- Upright of a roller conveyor's welded frame.
- Heights from the floor: the rail above it has its underside at 467 and is 50 wide on one side of the track. On the other it is 125 wide, and the leg stands flush with its inner side. Below, a plate for a levelling foot has its top at 73.
- Braces, 50 mm square, meet it at 170, one along the track and one across.
- Load: conveyor and cartons weigh 250 kg. On an uneven floor two legs carry it, so 1.2 kN each. Somebody leaning on the track adds 250 N along it at the top.
- Stands in a packing hall, coated with the frame.
- Each conveyor has four, so 1200 a year.

This is a short strut welded at both ends, so it is sawn from S235 hollow section with square cuts and no other work: 50 x 80 x 3, 394 long, which is the distance from plate to rail.

The 50 mm side goes across the track and matches the narrow rail, so the welds lie flush; under the wide rail only the one on the track's side does. The 80 mm side goes along it, where people push.

Strength isn't the question. The section has 721 mm², so 1.2 kN gives 1.7 MPa, and 250 N at the top bends it with 98 Nm, or 6 MPa. The rollers hang on the wide rail's outer wall, 100 mm from the leg's middle, so there 1.2 kN also bends the leg across the track, with up to 120 Nm, or 10 MPa. Together that is 18 MPa, and S235 yields at 235. The size follows from the joints: the 50 mm braces need a face at least as wide as themselves, and a 3 mm wall takes a fillet weld without burning through.

The model, in OpenSCAD:

```openscad
// Leg.

$fn = 96;

TRACK_Z = 567;
TRACK_RAIL = [50, 100];
TRACK_WALL = 3;
TRACK_UNDER = TRACK_Z - TRACK_RAIL[1];
LEG = [50, 80];
LEG_Z = 57;
LEG_PLATE_T = 16;
LEG_L = TRACK_UNDER - LEG_Z - LEG_PLATE_T;

module rounded_rectangle(w, h, r) {
    offset(r = r)
        square([w - 2 * r, h - 2 * r], center = true);
}

// A length of hollow section along z, about its middle.
module box_tube(w, h, wall, length) {
    linear_extrude(length, center = true)
        difference() {
            rounded_rectangle(w, h, 2 * wall);
            rounded_rectangle(w - 2 * wall, h - 2 * wall, wall);
        }
}

box_tube(LEG[0], LEG[1], TRACK_WALL, LEG_L);
```
